On a robot's vacuum gripper, this part clamps the tool to the flange and leads the vacuum from a hose to the suction cup. Its datum is the centre of its underside, which rests on 10 mm of plates; four M5 x 30 screws on a 31.5 mm circle, at 45° to x, pass through everything into flange threads 8 mm deep, and from below come 4 mm dowels at (−20, 0) and (3, −19), standing 7.5 mm above the datum, and M3 tie screws at (−16.6, 16.6) and (16.6, −16.6). The cup's arm hangs on a hollow M5 nipple with a 4 mm stud on the +x side and loads it with up to 11 N about 20 mm out, while the hose fitting, M5 with a 2.8 mm stud, goes on the +y side. It works in dry indoor air, and we make 1,500 a year.

With two ports, an inner passage and fasteners from below, a small solid block is simpler than anything built up. I mill it from 6061-T6 bar in two set-ups and drill the passages in a jig.

It is 48 mm square and 14 mm thick. Over 10 mm of plates, the 30 mm screws then reach 6 mm into the flange's 8 mm threads.

The vacuum passage is 2.5 mm wide and runs in from the +x side at y 19, far enough out to leave 3.9 mm of metal to the nearest screw hole. The hose port comes in from the +y side at x 0 and meets it directly. Two straight drillings make the whole channel, with no plug to leak.

Both ports lie 10 mm above the underside. The M3 ties and the dowels enter from below, in blind holes, so the top stays clear for the screw heads.

CAD program (build123d, mm):

```python
"""Tool block. z = 0 is the flange's face, 10 mm below the block's underside."""

import math
from collections import namedtuple
from build123d import *

DOWEL_SLOT = 1
PITCH = {2.5: 0.45, 3: 0.5, 4: 0.7, 5: 0.8, 6: 1, 8: 1.25}
CLEARANCE = {2.5: 2.9, 3: 3.4, 4: 4.5, 5: 5.5, 6: 6.6, 8: 9}


def polar(radius, angle, centre=(0, 0)):
    return centre[0] + radius * math.cos(math.radians(angle)), centre[1] + radius * math.sin(math.radians(angle))


def ring(circle, count, start=0, centre=(0, 0)):
    return [polar(circle / 2, start + 360 * k / count, centre) for k in range(count)]


Holes = namedtuple("Holes", "kind d depth spots out pitch along", defaults=[0, None])
WAYS = {"+X": (1, 0, 0), "-X": (-1, 0, 0), "+Y": (0, 1, 0), "-Y": (0, -1, 0), "+Z": (0, 0, 1), "-Z": (0, 0, -1)}
LEAD_IN, TAP_RUNOUT, SUNK_HEAD = 0.5, 2.5, 2.24  # chamfer; pitches drilled past a thread; countersink over screw diameter


def holes(kind, d, depth, face, level, spots, pitch=0):
    """Holes in the face that looks along an axis at level; spots are given in the two other coordinates."""
    k = "XYZ".index(face[1])
    return Holes(kind, d, depth, [(*s[:k], level, *s[k:]) for s in spots], WAYS[face], pitch)


FLANGE_CIRCLE = 31.5
TOOL_SCREWS = ring(FLANGE_CIRCLE, 4, 45)
ADAPTER_THICK = 7
TOOL_PLATE = 3
BLOCK = 48
BLOCK_THICK = 14
BLOCK_FOOT = ADAPTER_THICK + TOOL_PLATE
TOOL_DOWELS = [(-20, 0), (3, -19)]
TOOL_TIES = ring(47, 2, 135)
NIPPLE_AT = (19, BLOCK_FOOT + 10)
BLOCK_HOLES = {"screws": holes("drill", 5.5, BLOCK_THICK, "+Z", BLOCK_FOOT + BLOCK_THICK, TOOL_SCREWS),
               "dowels": holes("ream", 4, 7.5, "-Z", BLOCK_FOOT, TOOL_DOWELS), "ties": holes("tap", 3, 8, "-Z", BLOCK_FOOT, TOOL_TIES),
               "vacuum passage": holes("drill", 2.5, BLOCK / 2 + 2, "+X", BLOCK / 2, [NIPPLE_AT]),
               "outlet": holes("tap", 5, 6, "+X", BLOCK / 2, [NIPPLE_AT]), "inlet": holes("tap", 5, 5, "+Y", BLOCK / 2, [(0, NIPPLE_AT[1])])}


def turned(profile):
    """A solid of revolution about z from (diameter, z) corners."""
    with BuildPart() as body:
        with BuildSketch(Plane.XZ):
            Polygon(*[(d / 2, z) for d, z in profile], align=None)
        revolve(axis=Axis.Z)
    return body.part


def pitch_of(group):
    return group.pitch or PITCH[group.d]


def slot_mouth(group):
    with BuildSketch(Plane(group.spots[0], x_dir=group.along, z_dir=group.out)) as mouth:
        SlotCenterToCenter(DOWEL_SLOT, group.d)
    return mouth.sketch.face()


def hole_bodies(*groups):
    """What the tools take out for these groups of holes."""
    bodies = []
    for group in groups:
        d, depth = group.d, group.depth
        if group.kind == "slot":
            bodies.append(Solid.extrude(slot_mouth(group), Vector(group.out) * -depth))
            continue
        if group.kind == "tap":
            core, end = d - pitch_of(group), depth + TAP_RUNOUT * pitch_of(group)
            side = [(d, 0), (d, -depth), (core, -depth), (core, -end)]
        elif group.kind == "seat":
            side = [(d + 2 * LEAD_IN, 0), (d, -LEAD_IN), (d, -depth)]
        elif group.kind == "lead":
            side = [(d + 2 * depth, 0), (d, -depth)]
        elif group.kind == "sunk":
            side = [(SUNK_HEAD * d, 1), (SUNK_HEAD * d, 0), (CLEARANCE[d], (CLEARANCE[d] - SUNK_HEAD * d) / 2), (CLEARANCE[d], -depth)]
        elif group.kind == "ream":
            side = [(d, 0), (d, -depth), (d - 0.2, -depth), (d - 0.2, -depth - 1)]
        else:
            side = [(d, 0), (d, -depth)]
        tool = turned([(0, side[0][1]), *side, (0, side[-1][1])])
        bodies += [Plane(spot, z_dir=group.out) * tool for spot in group.spots]
    return bodies


with BuildPart() as block:
    with BuildSketch(Plane.XY.offset(BLOCK_FOOT)):
        RectangleRounded(BLOCK, BLOCK, 2)
    extrude(amount=BLOCK_THICK)
    add(hole_bodies(*BLOCK_HOLES.values()), mode=Mode.SUBTRACT)

result = block.part
```
